- Purpose: seats a mower's cutting disc on its motor shaft and shields the shaft seal above from grass.
- Datum: the disc's upper face, z up, on the motor's axis.
- Shaft: 10 mm, with one flat that leaves 9 mm; its 12 mm shoulder is at z 8. A bolt from below clamps the disc and this part against the shoulder.
- Disc: flat here, with three 3.2 mm holes at radius 12, 120° apart.
- Standing seal boss: 24 mm across, lower end at z 9.3.
- Screw heads round it: from radius 17.2 outward, down to z 12.4. A plate lies at z 14.6.
- Turns at 2,200 rpm in both directions; 0.35 N m at peak.
- Wet grass and sap. 20,000 a year.

Round features, small pegs and a thin ring in one light part suit die casting, in aluminium A380. The inside corners at the feet of the ring and the centre have a radius of 1 mm, since at sharp ones the casting could tear as it shrinks, and the die's edges would wear fast. The pegs have 2° of draft, from 3 mm at their root to 2.93 mm at their end; straight ones would drag in the die. The cast bore would need draft, so the seat and its flat are broached to 10.06 and 9.06 mm. That leaves 0.06 mm on the shaft. At their root the pegs have 0.2 mm in the disc's holes, so the disc can sit 0.03 + 0.1 = 0.13 mm off the axis. With about 0.3 kg of disc and blades, that pulls with 2 N at 2,200 rpm, which is little for the motor's bearings.

The centre is 8 mm high, so the bolt clamps it between disc and shoulder. A flange 34 mm across and 3 mm thick gives the disc a broad seat. Three 3 mm pegs, 1 mm long, enter the disc's holes. If the clamping slips, each takes 0.35 / 0.012 / 3 = 10 N, in either direction.

A ring rises to z 12 round the standing boss and overlaps it by 2.7 mm, with a gap of about 1.6 mm. Grass has to turn upward and over its edge to reach the seal. At radius 15.3 the ring's top stays inside the circle of screw heads.

CAD program (CadQuery, mm):

```python
"""Disc hub."""

import math
import cadquery as cq


def polar(r, angle):
    return (r * math.cos(math.radians(angle)), r * math.sin(math.radians(angle)))


def flatted(d, across_flat, z0, z1):
    """A round seat with one flat, on +y."""
    y = across_flat - d / 2
    x = math.sqrt((d / 2) ** 2 - y**2)
    return (
        cq.Workplane("XY", origin=(0, 0, z0))
        .moveTo(-x, y)
        .threePointArc((0, -d / 2), (x, y))
        .close()
        .extrude(z1 - z0)
    )


DISC_PEGS = [polar(12, 60 + 120 * k) for k in range(3)]
HUB_SEAT = (10.06, 9.06)
HUB_HIGH = 8

# the ring is a labyrinth round the standing seal boss; its foot and the centre's are rounded for die casting
hub = (
    cq.Workplane("XZ")
    .polyline([(0, 0), (17, 0), (16.9, 3), (15.6, 3), (15.3, 12), (13.6, 12), (13.3, 3), (7.8, 3), (7.6, HUB_HIGH), (0, HUB_HIGH)])
    .close()
    .revolve(360, (0, 0, 0), (0, 1, 0))
    .edges("%CIRCLE")
    .filter(lambda e: abs(e.Center().z - 3) < 0.01 and e.radius() < 16)
    .fillet(1)
)

pegs = cq.Workplane("XY").pushPoints(DISC_PEGS).circle(3 / 2).extrude(-1, taper=2)
hub = hub.union(pegs)
hub = hub.cut(flatted(*HUB_SEAT, 0, HUB_HIGH))

result = hub
```
